A home robot backs onto its dock and draws up to 5 A at 24 V through two of these contacts. Each lies on a flat plastic panel 3 mm thick, centred 25 mm from the robot's middle line, with a 6 mm infrared receiver on that line. Two slots, each 6.24 x 1.14 mm, go through the panel, one above the other and 15.8 mm apart between centres, with a 1 mm flare at the front. The dock's sprung pin wipes the outer face at every docking and may arrive several millimetres off to the side. A lead is soldered on behind the panel. The contact must go in from the front and stay without screws. 60,000 are needed a year.

Docking error is mostly sideways, so the face is 26 mm wide and 12 high. That leaves 9 mm to the receiver. Brass C260, 1.2 mm thick, conducts well, folds without cracking and solders easily. Nickel plating keeps the wiped face from tarnishing.

A strip 6.3 mm wide runs on above and below the face and folds back into two tags, 17 mm over their outsides. Each has 7.6 mm² of section, so 5 A barely warms it. The bends have a 1.2 mm inside radius, which the slots' flare takes up.

The tags are slightly larger than the slots and press in. Barbs 0.4 mm proud on each edge begin 4.3 mm from the outer face, just behind the panel, and lock the contact. Each tag ends 7.8 mm behind the panel, which leaves room to solder a lead. Blanking and folding in a multi-slide press suits 60,000 a year.

CAD program (FreeCAD, mm):

```python
"""Charging contact. The origin is in the middle of its outer face; z runs back through the panel, and y is up."""

import FreeCAD as App
import Part
from FreeCAD import Vector

SIDES = 1, -1  # upper tag, lower tag
CONTACT_L, CONTACT_H, CONTACT_T, CONTACT_LEG, CONTACT_LEG_W = 26, 12, 1.2, 12, 6.3
CONTACT_PITCH, BARB, BARB_Z, BARB_L = 17, 0.4, 4.3, 2.5


def block(length, width, z, top, radius):
    """A box centred on the z axis, with its two lower edges along x rounded."""
    box = Part.makeBox(length, width, top - z, Vector(-length / 2, -width / 2, z))
    edges = [e for e in box.Edges if abs(e.CenterOfMass.z - z) < 1e-4 and abs(e.CenterOfMass.y) > width / 4 and abs(e.CenterOfMass.x) < 1e-4]
    return box.makeFillet(radius, edges)


def bent(width, height, t):
    """A channel, open toward +z, with bends of one thickness inside."""
    outer = block(CONTACT_LEG_W, width, 0, height, 2 * t)
    return outer.cut(block(CONTACT_LEG_W, width - 2 * t, t, height, t))


tag = CONTACT_LEG_W / 2
y = -CONTACT_T / 2
points = [
    Vector(-tag - BARB, y, BARB_Z),
    Vector(tag + BARB, y, BARB_Z),
    Vector(tag, y, BARB_Z + BARB_L),
    Vector(-tag, y, BARB_Z + BARB_L),
]
barbs = Part.Face(Part.makePolygon(points + points[:1])).extrude(Vector(0, CONTACT_T, 0))

plate = Part.makeBox(CONTACT_L, CONTACT_H, CONTACT_T, Vector(-CONTACT_L / 2, -CONTACT_H / 2, 0))
plate = plate.makeFillet(1.5, [e for e in plate.Edges if abs(e.CenterOfMass.z - CONTACT_T / 2) < 1e-4])

contact = plate.fuse(bent(CONTACT_PITCH, CONTACT_LEG, CONTACT_T)).removeSplitter()  # solder tags
contact = contact.multiFuse([barbs.translated(Vector(0, k * (CONTACT_PITCH - CONTACT_T) / 2, 0)) for k in SIDES])

result = contact.removeSplitter()
Part.show(result)
```
